Where a lifting link ends, four air lines and cables leave a fork and turn up through a plate into the next swivel. Cover them from below and in front, so that nothing catches them. 120 a year; indoor dust and knocks only.

Datum: the fork's main pivot, x outward, z up, y across.
- The plate's underside is at z = 48. It has an M4 thread at x = 154, y = 0, and reaches to x = 172. The lines rise through its 36 mm hole at x = 110.
- The fork's front edge leans 15° outward from vertical and passes through x = 38.5, z = -73.4. There it has an M4 thread at y = ±32. Between its arms is a gap of 51.6 mm.
- The lines leave the fork at z = -23, within 17 mm of the centre plane.

One folded strip can follow the lines all the way, so I use 1.5 mm 5052 sheet, laser-cut, bent and powder-coated. Only three screws hold it, and it carries nothing but itself.

From the plate it starts as a tab 22 mm long with one hole. It drops 56 mm at x = 140, which is 12 mm beyond the edge of the lines' hole and leaves them room to bend. Then it slopes back at 24° under the lines to the fork's edge, and a last bend lays it flat there.

The strip is 46 mm wide, which covers the lines' 34 mm. That is narrower than the gap between the fork's arms, so at the foot the sheet widens to 76 mm over a height of 18 mm and reaches the two threads, 64 mm apart.

The part in build123d (millimetres):

```python
"""Hose guard. Closes the way of the hoses from the lower fork up into the elbow plate."""

from collections import namedtuple
from math import acos, atan2, cos, hypot, radians, sin, tan
from types import SimpleNamespace as Sizes
from build123d import *

LOWER_ANGLE = 41
UPPER_ANGLE = -4.5
PITCH = {3: 0.5, 4: 0.7, 5: 0.8, 6: 1, 8: 1.25, 10: 1.5, 12: 1.75}
CLEAR = {3: 3.4, 4: 4.5, 5: 5.5, 6: 6.6, 8: 9, 10: 11, 12: 13.5}
SHEET, FOLD = 1.5, 1.5  # covers: thickness, inside radius
BASE = Sizes(name="Base", d=70, D=100, B=13, outside=150, below=17, lip=20, bore=38, pilot=46, flange=116, flange_t=22,
             nut=(2, 83, 92, 12), stop_r=51, stop_at=180, pin=(10, 16, 7), swing=340, middle=-90, bolt=8, circle=130, clock=0, ring="RB7013", km="KM14")
ELBOW = Sizes(name="Elbow", d=50, D=80, B=13, outside=120, below=16, lip=16, bore=30, pilot=38, flange=116, flange_t=15,
              nut=(1.5, 61, 70, 11), stop_r=48, stop_at=90, pin=(10, 20, 5), swing=300, middle=-90, bolt=10, circle=100, clock=45, ring="RB5013", km="KM10")
WRIST = Sizes(name="Head", d=40, D=65, B=10, outside=90, below=13, lip=15, bore=26, pilot=34, flange=76, flange_t=12,
              nut=(1.5, 50, 58, 9), stop_r=31, stop_at=90, pin=(8, 18, 5), swing=200, middle=0, bolt=6, circle=78, clock=45, ring="RB4010", km="KM8")
for swivel in (BASE, ELBOW, WRIST):
    swivel.height = swivel.below + swivel.B + swivel.lip
    swivel.neck = swivel.d + 8
    swivel.top = swivel.height + 1 + swivel.flange_t
    swivel.seal_z = swivel.height - swivel.lip / 2
BASE.journal, BASE.buffer_r, ELBOW.journal, ELBOW.buffer_r = 86, 95, 76, 82
RING_T = 8
BUFFER_BLOCK = (34, 22, 20)
LOWER = Sizes(name="Lower", swivel=BASE, bore=100, half=57, ties=89, tie=10, spigot=8, notch=(36, 7), top=27, skirt=-71, floor=-119, corner=10,
              pivot=156, root=0, tip=110, crown=48, boss=24, needle=20, top_bolt=10, top_bolts=(-25, 55),
              tongue=74, dowel=(12, 24, 27), tongue_screws=(-10, 10), roof_end=72, floor_ends=(102, 62), angle=LOWER_ANGLE, low=-13, high=56)
UPPER = Sizes(name="Upper", swivel=ELBOW, bore=80, half=47, ties=72, tie=8, spigot=12, notch=(31, -3), top=11, skirt=-100, floor=-100, corner=3.5,
              pivot=123, root=45, tip=15, crown=48, boss=18, needle=12, top_bolt=6, top_bolts=(-28, 58),
              tongue=58, dowel=(10, 20, 19), tongue_screws=(0,), roof_end=64, floor_ends=(72, 82), angle=UPPER_ANGLE, low=-10, high=52)
CRANK = (16, -84)
PLATE, WASHER, PLAY = 8, 1, 0.1
FORK_EYE = 19
FORK_BRIDGE, FORK_ENDS = 18, (-35, 65)
for module in (LOWER, UPPER):
    module.cheek = module.half - PLATE  # inner face of the cheeks
    module.shoulder = (FORK_ENDS[1], module.crown - FORK_BRIDGE - 4)
    module.fork = module.cheek - WASHER - PLAY  # outer face of the forks
    module.bar = module.half + 1  # inner face of the parallel bars
    module.channel = module.bar + PLATE + 1  # inner face of the channel
    module.cover = module.channel + SHEET + 0.5  # inner face of the cover
GUARD_W = 74
GUARD_HOLES = (32, 30)
HOSE_GUARD_W = 46
HOSE_GUARD_X = 140
HOSE_GUARD_TAB = 22
X, Y, Z = Vector(1, 0, 0), Vector(0, 1, 0), Vector(0, 0, 1)
SIDES = (1, -1)
Eye = namedtuple("Eye", "x y r")
Bore = namedtuple("Bore", "kind at along d depth through sink step pitch")


def tangent(a, b):
    """The straight that leaves eye a and meets eye b, going round anticlockwise."""
    turn = atan2(b.y - a.y, b.x - a.x) - acos((a.r - b.r) / hypot(b.x - a.x, b.y - a.y))
    return [Vector(e.x + e.r * cos(turn), e.y + e.r * sin(turn)) for e in (a, b)]


def outline(points, plane=Plane.XY):
    """A face through corners (x, y), rounded corners (x, y, radius) and eyes, listed anticlockwise."""
    eyes = [p if isinstance(p, Eye) else Eye(p[0], p[1], 0) for p in points]
    runs = [tangent(a, b) for a, b in zip(eyes, eyes[1:] + eyes[:1])]
    edges = []
    for eye, before, run in zip(eyes, runs[-1:] + runs, runs):
        if eye.r:
            edges.append(Edge.make_tangent_arc(before[1], before[1] - before[0], run[0]))
        edges.append(Edge.make_line(*run))
    face = Face(Wire(edges))
    for x, y, r in (p for p in points if len(p) == 3 and not isinstance(p, Eye)):
        face = face.fillet_2d(r, [face.vertices().sort_by_distance((x, y, 0))[0]])
    return plane * face


def oblong(x0, y0, x1, y1, r=0, plane=Plane.XY):
    return outline([(x, y, r) if r else (x, y) for x, y in ((x0, y0), (x1, y0), (x1, y1), (x0, y1))], plane)


def chamfered(profile):
    """The corners of a turned profile of (radius, z) and (radius, z, chamfer)."""
    out = []
    for before, p, after in zip(profile[-1:] + profile, profile, profile[1:] + profile[:1]):
        for q in (before, after) if len(p) == 3 else ():
            share = p[2] / hypot(q[0] - p[0], q[1] - p[1])
            out.append((p[0] + (q[0] - p[0]) * share, p[1] + (q[1] - p[1]) * share))
        out += [p] * (len(p) == 2)
    return out


def half_section(profile):
    return Face(Wire.make_polygon([(r, 0, z) for r, z in chamfered(profile)]))


def folded(path, t, r, plane):
    """The section of a sheet that lies to the left of path, with bends of inside radius r."""
    points = [Vector(*p) for p in path]
    ways = [(b - a).normalized() for a, b in zip(points, points[1:])]
    near, far = [], []
    for p, a, b in zip(points, ways[:1] + ways, ways + ways[-1:]):
        q, turn = p + Z.cross(a + b) * (t / (1 + a.dot(b))), a.cross(b).Z
        near.append((p.X, p.Y, r + t * (turn > 0)) if abs(turn) > 1e-6 else (p.X, p.Y))
        far.append((q.X, q.Y, r + t * (turn < 0)) if abs(turn) > 1e-6 else (q.X, q.Y))
    return outline(near + far[::-1], plane)


def drilled(at, along, d, depth, through=True, sink=0, step=None):
    return Bore("drill", Vector(at), Vector(along), d, depth, through, sink, step, 0)


def tapped(at, along, m, depth, through=False, sink=0, pitch=0):
    return Bore("tap", Vector(at), Vector(along), m, depth, through, sink, None, pitch or PITCH[m])


def core(hole):
    """Diameter and full depth of the drill that opens a hole."""
    if hole.kind == "tap":
        return round((hole.d - hole.pitch) * 20) / 20, hole.depth + round(2.5 * hole.pitch + 0.4)
    return (round(hole.d) - 0.25, hole.depth + 0.5) if hole.kind == "ream" else (hole.d, hole.depth)


def make_holes(holes):
    """Cuts the holes into the piece that is being built."""
    cutters = []
    for h in holes:
        r, (d, depth) = h.d / 2, core(h)
        mouth = [(h.sink / 2, 0), (r, (h.sink - h.d) / 2)] if h.sink else [(r, 0)]
        if h.step:
            mouth = [(h.step[0] / 2, 0), (h.step[0] / 2, h.step[1]), (r, h.step[1])]
        pilot = [(d / 2, h.depth), (d / 2, depth)] * (h.kind != "drill")
        end = [(0, h.depth)] if h.through else [*pilot, (0, depth + d / 2 / tan(radians(59)))]
        cutter = Solid.revolve(half_section([(0, 0), *mouth, (r, h.depth), *end]), 360, Axis.Z)
        cutters.append(Plane(h.at, z_dir=h.along) * cutter)
    add(cutters, mode=Mode.SUBTRACT)


BASE.buffer_z = BASE.height + WASHER + RING_T + BUFFER_BLOCK[2] / 2
ELBOW.buffer_z = ELBOW.height - RING_T - BUFFER_BLOCK[2] / 2


def side_plane(y):
    """Sketch x and y are the piece's x and z."""
    return Plane((0, y, 0), x_dir=X, z_dir=-Y)


def guard_frame(a, b, start):
    """A plane on the edge that runs from eye a to eye b: z out of the fork, y along the edge, its origin so far along."""
    p, q = (Vector(v.X, 0, v.Y) for v in tangent(a, b))
    along = (q - p).normalized()
    return Plane(p + along * start, x_dir=-Y, z_dir=Y.cross(along))


def guard_screws(plane, rows=SIDES):
    return [tapped(plane.from_local_coords((i * GUARD_HOLES[0], j * GUARD_HOLES[1], 0)), -plane.z_dir, 4, 9) for i in SIDES for j in rows]


def outer_guard(m):
    """The upper fork takes a flat guard, the lower one the foot of the hose guard."""
    return guard_frame(Eye(*CRANK, FORK_EYE), Eye(*m.shoulder, 0), 58 if m is UPPER else 16)


def hose_guard_holes():
    foot = outer_guard(LOWER)
    return [*(drilled(h.at + foot.z_dir * SHEET, h.along, CLEAR[4], SHEET) for h in guard_screws(foot, [0])),
            drilled((HOSE_GUARD_X + HOSE_GUARD_TAB - 8, 0, LOWER.crown - SHEET), Z, CLEAR[4], SHEET)]


foot = outer_guard(LOWER)
heel, knee = (foot.from_local_coords((0, y, 0)) for y in (10, -24))
path = [(HOSE_GUARD_X + HOSE_GUARD_TAB, LOWER.crown), (HOSE_GUARD_X, LOWER.crown), (HOSE_GUARD_X, -8), (knee.X, knee.Z), (heel.X, heel.Z)]
with BuildPart() as guard:
    extrude(folded(path, SHEET, FOLD, side_plane(HOSE_GUARD_W / 2)), HOSE_GUARD_W, dir=-Y)
    extrude(oblong(-GUARD_W / 2 - 1, -9, GUARD_W / 2 + 1, 9, 3, foot), SHEET, dir=foot.z_dir)
    make_holes(hose_guard_holes())

result = guard.part
```
